- Carries the bearings of a shaft that enters a vacuum chamber through its floor. One drive turns the specimen stage at 10 rpm, an identical one swings a shutter: 300 housings a year.
- Datum: the shaft's axis and the floor's underside.
- Floor: a seat of 22 mm H8, 9 mm deep, whose upper 7 mm hold the shaft's lip seal. Three M3 threads lie on a 32 mm circle.
- Shaft: 10 mm, in two 6800 bearings (10 × 19 × 5 mm). Its circlips bear on them at the datum and 25 mm below.
- A coupling, 25 mm across, begins 28 mm below the datum.
- The other drive's axis is 42 mm away.
- Worst load: a hand knocks the shutter sideways with 50 N, 211.5 mm above the datum.
- The housing is in room air, outside the seal.

A lip seal lasts only if the shaft runs true in it. So the housing centres itself in the seal's own seat: a pilot 1.6 mm high enters the mouth that the seal leaves free, and also keeps the seal in its seat. A pilot that fills the mouth leaves the seal no room: 9 − 7 − 2 = 0 mm, while a seal of this width may be 0.3 mm over. Such a seal is squeezed, or holds the flange off the floor and tilts the shaft. At 1.6 mm the pilot still centres the housing, and clears even that seal by 9 − 7.3 − 1.6 = 0.1 mm.

The bearings' centres lie 20 mm apart. The 50 N knock then loads the upper one with 50 × 234 / 20 = 585 N, or 585 / (19 × 5) = 6.2 MPa on its seat, which 6061 bears easily. The part is round, so it is turned from bar.

- **Seats.** A 17 mm bore between them leaves 1 mm shoulders that hold the outer rings apart.
- **Body.** At 25 mm across it has 3 mm of wall round the lower bearing, and clears the 5.5 mm screw heads by 0.75 mm.
- **Flange.** 38 mm covers those heads, and leaves 4 mm to the neighbouring housing.

CAD program (build123d, mm):

```python
"""Drive housing."""

import math
from build123d import *

UP = (0, 0, 1)
DOWN = (0, 0, -1)
REAR = (1, 0, 0)
LEFT = (0, 1, 0)
UNDER = (Align.CENTER, Align.CENTER, Align.MAX)
CLEAR = {3: 3.4, 4: 4.5, 5: 5.5, 8: 8.5}


def spot(x, y, z, way=UP):
    """A place whose z axis looks that way."""
    return Location(Plane((x, y, z), x_dir=LEFT if way[0] else REAR, z_dir=way))


def polar(radius, angle):
    return radius * math.cos(math.radians(angle)), radius * math.sin(math.radians(angle))


def circle_of(d, count, z, start=0, way=UP):
    return [spot(*polar(d / 2, start + 360 * k / count), z, way) for k in range(count)]


def out(places, by):
    """The same places, shifted along their own z."""
    return [place * Pos(0, 0, by) for place in places]


SEAL_D = 22
PILOT_H = 1.6  # clears a seal that is 0.3 over its width of 7
BEARING_D, BEARING_W = 19, 5  # 6800
HOUSING_L, HOUSING_FLANGE, HOUSING_FLANGE_D, HOUSING_BORE = 25, 5, 38, 17
DRIVE_SCREWS = circle_of(32, 3, 0, 30, DOWN)


def drill(places, d, depth):
    with Locations(*places):
        Cylinder(d / 2, depth, align=UNDER, mode=Mode.SUBTRACT)


def outline(points, plane=Plane.XY):
    """A polygon of (u, v), or (u, v, radius) where the corner is round."""
    with BuildSketch(plane) as sketch:
        area = sum(a[0] * b[1] - a[1] * b[0] for a, b in zip(points, [*points[1:], points[0]]))
        Polygon(*[p[:2] for p in points[::1 if area > 0 else -1]], align=None)
        for u, v, radius in (p for p in points if len(p) == 3):
            fillet(sketch.vertices().sort_by_distance((u, v, 0))[0], radius)
    return sketch.sketch


def turn(points, mode=Mode.ADD):
    """Revolves an outline of (radius, z) about z."""
    revolve(outline(points, Plane.XZ), axis=Axis.Z, mode=mode)


seat, pilot, bore, lead = BEARING_D / 2 - 0.005, SEAL_D / 2 - 0.02, HOUSING_BORE / 2, 0.3  # seats M7
flange, body = HOUSING_FLANGE_D / 2, 12.5
with BuildPart() as housing:
    turn([(seat, PILOT_H), (pilot, PILOT_H), (pilot, 0), (flange, 0), (flange, -HOUSING_FLANGE), (body, -HOUSING_FLANGE), (body, -HOUSING_L), (seat, -HOUSING_L),
          (seat, BEARING_W - HOUSING_L), (bore, BEARING_W - HOUSING_L), (bore, -BEARING_W), (seat, -BEARING_W)])
    chamfer(housing.edges().group_by(Axis.Z)[-1] + housing.edges().group_by(Axis.Z)[0], lead)
    drill(out(DRIVE_SCREWS, HOUSING_FLANGE), CLEAR[3], HOUSING_FLANGE)

result = housing.part
```
